This upright holds a guided barbell at chosen heights and is also the rail for a weight carriage. Heights are from the floor; distances from the post's centre.

- It stands on a saddle at 54 and ends under a beam at 2010, with an M10 bolt across it at 1978, in a welded-in crush tube of 14 mm outside diameter.
- The barbell's hook comes in from the front: 8 mm thick, 37 mm high at its end, with a nose that drops 22 mm behind what it hangs on. Places every 110 mm, centred from 418 to 1848. Load 662 N down and 570 N forward; the bar may also be dropped.
- The carriage has a 50.8 mm square bore.
- A 5 mm cable runs down inside, from a 75 mm pulley 42 behind at 1858 to a 96 mm pulley 45 in front at 118. Both are 20 mm wide.
- On it: a bracket with an M10 cross bolt at 1926, and a stop on the back with M6 screws at 1599 and 1623.
- 3,000 a year.

The carriage's bore asks for a smooth 50 × 50 outside, and the cable for a hollow inside, so this is square tube with everything cut into its walls.

Fourteen slots of 24 × 50 mm take the hook. Lifted until its nose clears, the 37 mm hook still has 11 mm above it. It has 8 mm on either side, but the slot's round ends let its full height in only up to 6.5 mm off centre, where the slot is still 26 + 2 × √(12² − 10.5²) = 37.6 mm high at the hook's outer edge. Those 6.5 mm allow for errors in the frame. The slots stay within the 38 mm flat of the front face.

The forward pull at mid-height gives 570 × 1956 / 4 = 279 N·m, about 50 MPa at a slot. That alone would allow a thinner tube. But the slot's round end meets the hook at its two edges only, and a dropped bar multiplies the load, so I choose S355 with a 3 mm wall.

Windows 22 mm wide, one in front and one behind, let the pulleys reach in. The stop's M6 threads are tapped in the wall. Slots and windows are milled; the tube is powder coated.

The part in CadQuery (millimetres):

```python
"""Slotted post."""

import cadquery as cq

POST = 50
HALF = POST / 2
THIN = 3
PLATE = 4
HEAVY_TUBE = {"w": POST, "h": POST, "wall": THIN, "r": 2 * THIN}  # bears the hooks on its slots
WELD_FIT = 0.35
BOLT_HOLE = 11
CRUSH_HOLE = 14 + WELD_FIT
BEAM_Z = 2035
BEAM_UNDER = BEAM_Z - HALF
SADDLE_TOP = POST + PLATE
EAR_HOLE = 32
SLOTS, SLOT_L, SLOT_W = range(418, 1849, 110), 50, 24
LARGE = 96
SMALL = 75
PULLEY_GAP = 22
FOOT_PULLEY = (315, 118)
BRACKET_PULLEY = (402, 1858)
BRACKET_Z = 1926
LINER_LIP = 3
WEIGHT_Z = 503
WEIGHT_L = 160
WEIGHT_STROKE, TOP_STOP, TOP_STOP_SCREWS = 1000, (36, 50), (-12, 12)  # the carriage's own top stop, on the back of the post
TOP_STOP_Z = WEIGHT_Z + WEIGHT_L / 2 + LINER_LIP + WEIGHT_STROKE + TOP_STOP[1] / 2


def rounded_rect(w, h, r):
    return cq.Sketch().rect(w, h).vertices().fillet(r).reset()


def straight(stock, end, start=0):
    w, h, wall, r = stock["w"], stock["h"], stock["wall"], stock["r"]
    base = cq.Workplane("XY", origin=(0, 0, start))
    outside = base.placeSketch(rounded_rect(w, h, r)).extrude(end - start)
    inside = base.placeSketch(rounded_rect(w - 2 * wall, h - 2 * wall, r - wall)).extrude(end - start)
    return outside.cut(inside)


POST_WINDOWS = {-1: (FOOT_PULLEY[1], LARGE + 8), 1: (BRACKET_PULLEY[1], SMALL + 10)}  # face: height and length of a pulley's window
WINDOW_R = 6

post = straight(HEAVY_TUBE, BEAM_UNDER, SADDLE_TOP)

slots = (
    cq.Workplane("XZ")
    .pushPoints([(0, z) for z in SLOTS])
    .slot2D(SLOT_L, SLOT_W, 90)
    .extrude(HALF)
)
post = post.cut(slots)

for face, (z, length) in POST_WINDOWS.items():
    window = (
        cq.Workplane("XZ", origin=(0, 0, z))
        .placeSketch(rounded_rect(PULLEY_GAP, length, WINDOW_R))
        .extrude(-face * HALF)
    )
    post = post.cut(window)

bolt_hole = cq.Workplane("YZ", origin=(0, 0, BRACKET_Z)).circle(BOLT_HOLE / 2).extrude(POST, both=True)
stop_holes = (
    cq.Workplane("XZ")
    .pushPoints([(0, TOP_STOP_Z + z) for z in TOP_STOP_SCREWS])
    .circle(6 / 2)
    .extrude(-HALF)
)
crush_hole = (
    cq.Workplane("YZ", origin=(0, 0, BEAM_UNDER - EAR_HOLE))
    .circle(CRUSH_HOLE / 2)
    .extrude(POST, both=True)
)

result = post.cut(bolt_hole).cut(stop_holes).cut(crush_hole)
```
